Two posts a year hold a small indoor robot's plastic decks apart, inboard of its gearboxes, and steady the upper deck under a 15 N payload. The decks are 4 mm thick with a clear gap of 103.5 mm, and an M4 x 10 screw comes through each deck on the post's axis; a circuit board's edge passes 7.5 mm from that axis, and a 4 mm camera lead is tied to one of the posts 76 mm above the lower deck.

The post is a plain round bar, 10 mm across and 103.5 mm long, so its ends set the gap between the decks. The diameter leaves 3 mm of metal round an M4 thread and 2.5 mm to the circuit board. A 15 N load is trivial for it.

Aluminium 6061-T6 takes the threads directly, with no inserts, and a lathe finishes both ends square.

Each screw reaches 6 mm past its deck. The threads are 9 mm deep in 12 mm pilot holes, so the screw clamps before it runs out of thread. Edges have 0.5 mm chamfers. The smooth round shank also gives the tied lead no sharp edge to rub on.

CAD program (CadQuery, mm):

```python
"""Deck post."""

import cadquery as cq

DECK_GAP = 103.5
EDGE = 0.5  # chamfer on the outer rim of each end
DECK_POST_D = 10
DECK_POST_THREAD = 9
DECK_POST_PILOT = 12

post = (
    cq.Workplane("XY")
    .circle(DECK_POST_D / 2)
    .extrude(DECK_GAP)
    .faces("<Z or >Z")
    .edges()
    .chamfer(EDGE)
)
for end in ("<Z", ">Z"):
    post = (
        post.faces(end)
        .workplane(origin=(0, 0, 0))
        .hole(4, DECK_POST_THREAD)
        .faces(end)
        .workplane(origin=(0, 0, 0))
        .hole(3.3, DECK_POST_PILOT)
    )

result = post
```
